- Two of these hold the base pin of an excavator's boom cylinder on the front of its swing post.
- Datum: the pin's axis, which lies across the machine. The post's flat, upright front plate is 65 mm behind it.
- A level rib projects from that plate, its top 145 mm below the axis. Another plate overhangs from 34 mm above the axis and reaches forward to 50 mm behind it.
- The cylinder's eye is 46 mm wide and needs 1 mm free at each side.
- A steel collar, 65 mm outside, holds the pin and is welded into the lug.
- The cylinder pushes 106 kN and pulls 72 kN, shared by two lugs. Its line swings from 35 degrees below level to 80 degrees above.
- Mud and shocks.
- 24 a year.

With the boom up, the cylinder thrusts almost straight down, 65 mm out from the plate, and tries to bend the lug off its foot. So the foot should be tall. Above the pin the overhanging plate stops it, and I end the foot at 25 mm. Below there is room, and it runs down 145 mm until its toe stands on the rib. That makes 170 mm. Each lug takes 53 kN. The foot is loaded most with the boom right down, when the thrust on the lug is 31 kN upward and 43 kN rearward, 60 mm above the foot's middle: (31,000 × 65 + 43,000 × 60) / (15 × 170² / 6) = 64 MPa, plus 17 in compression, before the rib helps.

Round the pin the lug has a 45 mm radius, with a 65.4 mm hole that gives the collar 0.4 mm of play for welding. Under the 36 kN pull, the steel beside the hole sees 36,000 / ((90 − 65.4) × 15) = 98 MPa, even if the collar carries nothing. Straight tangents join eye and foot. It is a flat 15 mm S355 blank, ready from the laser.

The model, in FreeCAD:

```python
"""Boom base lug."""

import FreeCAD as App
import Part
from FreeCAD import Vector
from math import asin, atan2, cos, degrees, dist, radians, sin

LUG = 15
WELD_PLAY = 0.4  # of a boss or collar in its cut hole
COLLAR = 65
LUG_R = 45
BOOM_RAM_BASE = (205, 750)
POST_FACE_X = 140
POST_RIB_Z = 590


def polar(r, angle, centre=(0, 0)):
    return Vector(centre[0] + r * cos(radians(angle)), centre[1] + r * sin(radians(angle)), 0)


def heading(a, b):
    return degrees(atan2(b[1] - a[1], b[0] - a[0]))


def tangent(a, b):
    """The ends of the line from circle a to circle b. A circle is (x, y, r), r positive where the path turns left."""
    normal = heading(a, b) - degrees(asin((b[2] - a[2]) / dist(a[:2], b[:2]))) - 90
    return polar(a[2], normal, a), polar(b[2], normal, b)


reach = BOOM_RAM_BASE[0] - POST_FACE_X
below = POST_RIB_Z + LUG - BOOM_RAM_BASE[1]
above = 25

eye = (0, 0, LUG_R)
bottom, arc_start = tangent((-reach, below, 0), eye)
arc_end, top = tangent(eye, (-reach, above, 0))

outline = Part.Wire([
    Part.LineSegment(bottom, arc_start).toShape(),
    Part.Arc(arc_start, Vector(LUG_R, 0, 0), arc_end).toShape(),
    Part.LineSegment(arc_end, top).toShape(),
    Part.LineSegment(top, bottom).toShape(),
])
lug = Part.Face(outline).extrude(Vector(0, 0, LUG))

result = lug.cut(Part.makeCylinder((COLLAR + WELD_PLAY) / 2, LUG))
Part.show(result)
```
